Each wheel of a small off-road robot needs a housing that carries its hub on bearings, so that the gearmotor's shaft only turns it; at four a robot that makes 400 a year, in mud and water. Measured along the axle from the side plate's inner face, outward positive, the wheel's middle is at 63.5 and brings 37 N upward and 26 N sideways at the ground, 85 below; the hub has a 15 mm journal for 15 x 24 x 5 bearings, a shoulder at 30 and a snap ring just inboard of 0, then a 17 mm seat for a 17 x 24 x 5 lip seal. The plate has a 28.2 mm hole, a turning pulley leaves 28.6 mm of room out to 35.5, the motor's plate lies at -17.5 with M4 threads at ±26, 8 and ±12, 25 (across, up) and a hole and a slot at ±18.5, 15.5 that slip over 3 mm dowels pressed into the housing, and a key must reach the hub's set screws from above at -12 and -5.

With the bearings' middles 25 mm apart, the inner one carries (37 x 36 + 26 x 85) / 25 = 142 N and the outer one 179 N. Both are light loads for this size, so the spread can stay short.

The housing is turned from 6061 bar. The 28 mm spigot and the outer seat come from one chucking, which keeps the bearing true to the plate's hole. The inner seat is bored with the spigot held in a collet. A 21 mm bore between the seats leaves one shoulder for both bearings, and the seal sits outside them in the same 24 mm bore. The spigot's wall is 2 mm, all that the pulley allows.

Inboard, the outline is milled to a round bottom and four ears, 17.5 mm deep. The M4 screws pass right through to the motor's plate, so one set clamps plate, housing and motor. Two 4.5 mm holes from above let the key in.

The part in CadQuery (millimetres):

```python
"""Bearing housing. Piloted in the side plate, it reaches out into the wheel. Its bearings sit either side of one shoulder, and take the wheel's load off the gearmotor. z runs outward along the axle from the robot's middle plane, so that the side plate's inner face is at z = 95; y is up"""

from math import acos, atan2, cos, hypot, sin
import cadquery as cq

SIDES = (-1, 1)  # either side of the axle
PLATE = 2
CLEAR_M4 = 4.5
BEARING_GRIP = 0.01
DOWEL_FIT = 0.02
HALF = 97  # over the side plates
INSIDE = HALF - PLATE
MOTOR_Y, MOTOR_PLATE_T = 72.5, 5
HOUSING_Y = MOTOR_Y + MOTOR_PLATE_T
HOUSING_R, HOUSING_EAR, HOUSING_BORE, HOUSING_RELIEF, SPIGOT_D = 15.5, 4.5, 21, 24.5, 28
HOUSING_SCREWS = [(26, 8), (12, 25), (-12, 25), (-26, 8)]
DOWELS, DOWEL_D, DOWEL_LENGTH = [(side * 18.5, 15.5) for side in SIDES], 3, 8
WHEEL_BEARING, END_BEARING_Y, MAIN_BEARING_Y, SEAL = (15, 24, 5), 95, 120, (17, 24, 5)  # two 6802-2RS and a lip seal
SEAL_Y = MAIN_BEARING_Y + WHEEL_BEARING[2]
SPIGOT_TO = SEAL_Y + SEAL[2]
SET_SCREW_YS = (83, 90)
KEY_HOLE = 4.5


def turned(outline):
    """Revolves (radius, z) corners about z."""
    return cq.Workplane("XZ").polyline(outline).close().revolve(360, (0, 0, 0), (0, 1, 0))


def housing_corners():
    """Sharp corners of the lines that touch the round bottom and the four ears."""
    circles = [(0, 0, HOUSING_R)] + [(x, y, HOUSING_EAR) for x, y in HOUSING_SCREWS]
    lines = []
    for (x0, y0, r0), (x1, y1, r1) in zip(circles, circles[1:] + circles[:1]):
        out = atan2(y1 - y0, x1 - x0) - acos((r0 - r1) / hypot(x1 - x0, y1 - y0))
        lines.append((cos(out), sin(out), x0 * cos(out) + y0 * sin(out) + r0))
    return [((c * e - b * f) / (a * e - b * d), (a * f - c * d) / (a * e - b * d)) for (a, b, c), (d, e, f) in zip(lines[-1:] + lines, lines)]


def housing_bores():
    """(radius, z) of the bores from the motor's end and from the wheel's end, each as far as its bearing's shoulder."""
    seat, shoulder, relief, inner = (WHEEL_BEARING[1] - BEARING_GRIP) / 2, HOUSING_BORE / 2, HOUSING_RELIEF / 2, END_BEARING_Y + WHEEL_BEARING[2]
    return ([(relief + 0.4, HOUSING_Y), (relief, HOUSING_Y + 0.4), (relief, END_BEARING_Y - 0.7), (seat, END_BEARING_Y), (seat, inner), (shoulder, inner)],
            [(seat + 0.4, SPIGOT_TO), (seat, SPIGOT_TO - 0.4), (seat, MAIN_BEARING_Y), (shoulder, MAIN_BEARING_Y)])


SPIGOT = [(SPIGOT_D / 2 - 0.4, SPIGOT_TO), (SPIGOT_D / 2, SPIGOT_TO - 0.4), (SPIGOT_D / 2, INSIDE)]

inboard, outboard = housing_bores()
housing = (
    cq.Workplane("XY", origin=(0, 0, HOUSING_Y))
    .polyline(housing_corners()).close()
    .extrude(INSIDE - HOUSING_Y)
    .edges("|Z and (not <Y)").fillet(HOUSING_EAR)
    .edges("|Z").edges("<Y").fillet(HOUSING_R)
    .union(turned([(0, SPIGOT_TO), *SPIGOT, (0, INSIDE)]))
    .cut(turned([(0, HOUSING_Y), *inboard, *outboard[::-1], (0, SPIGOT_TO)]))
)

screws = (
    cq.Workplane("XY", origin=(0, 0, HOUSING_Y))
    .pushPoints(HOUSING_SCREWS).circle(CLEAR_M4 / 2)
    .extrude(INSIDE - HOUSING_Y)
)
dowels = (
    cq.Workplane("XY", origin=(0, 0, HOUSING_Y))
    .pushPoints(DOWELS).circle((DOWEL_D - DOWEL_FIT) / 2)
    .extrude(DOWEL_LENGTH / 2)
)
# the hub's set screws go in here
key_holes = (
    cq.Workplane("XZ", origin=(0, 30, 0))
    .pushPoints([(0, y) for y in SET_SCREW_YS]).circle(KEY_HOLE / 2)
    .extrude(25)
)

result = housing.cut(screws).cut(dowels).cut(key_holes)
```
